On the front of a delivery robot's cargo box, something upright has to carry a flag rod, a small camera and a satellite aerial. Heights are from the bottom edge of the 290 mm high front panel. Two M5 screws come through the panel from inside, at 30 and 260 mm on its centreline.

The rod's two clamps are screwed to the right-hand side at 54 and 280 mm, and the camera's bracket to the same side at 12 mm. The aerial's bracket goes on the left at 248 and 268 mm. All use M5, and we expect to move these fittings as the pilot teaches us. The box's lid projects slightly past the panel at 293 mm and must open freely. A branch may pull on the flag with 20 N, 886 mm up. It is outdoors all year; 20 robots a year.

Fittings on three sides that will move about call for slots rather than drilled holes. A plain length of 20 x 20 slotted profile in 6063-T6 has one on every face: the rear slot takes the panel screws, the side slots the clamps and brackets. Nothing is drilled or tapped, so a fitting moves by loosening its screw.

Strength isn't the issue. The branch's 20 N acts 606 mm above the upper clamp, and the clamps are 226 mm apart, so they push on the mast with about 74 and 54 N. That bends it by some 1.5 N m at most, or 2 MPa with a section modulus near 690 mm³.

The length is 290 mm, the full height of the panel. It reaches past the highest clamp screw and ends just under the lid's edge. Sawing is the only operation.

The model, in CadQuery:

```python
"""Mast. The origin is at half its length, 145 mm above the front panel's bottom edge; z points up."""

import math
import cadquery as cq

RAIL, SLOT, LIP, SLOT_INSIDE, SLOT_DEPTH, WEB, CORE = 20, 6.2, 1.6, 12, 6.5, 1.5, 4.2
BOX_H = 290


def rail_outline():
    # The corners of the slotted profile, anticlockwise
    half, web = RAIL / 2, WEB / math.sqrt(2)
    slot = [(half, SLOT / 2), (half - LIP, SLOT / 2), (half - LIP, SLOT_INSIDE / 2), (SLOT_INSIDE / 2 + web, SLOT_INSIDE / 2), (half - SLOT_DEPTH, half - SLOT_DEPTH - web)]
    side = [(half, 0.6 - half), *[(x, -y) for x, y in slot], *slot[::-1], (half, half - 0.6)]
    return [(x * c - y * s, x * s + y * c) for c, s in ((1, 0), (0, 1), (-1, 0), (0, -1)) for x, y in side]


def rail(length):
    return (
        cq.Workplane("XY")
        .workplane(offset=-length / 2)
        .polyline(rail_outline())
        .close()
        .circle(CORE / 2)
        .extrude(length)
    )


result = rail(BOX_H)
```
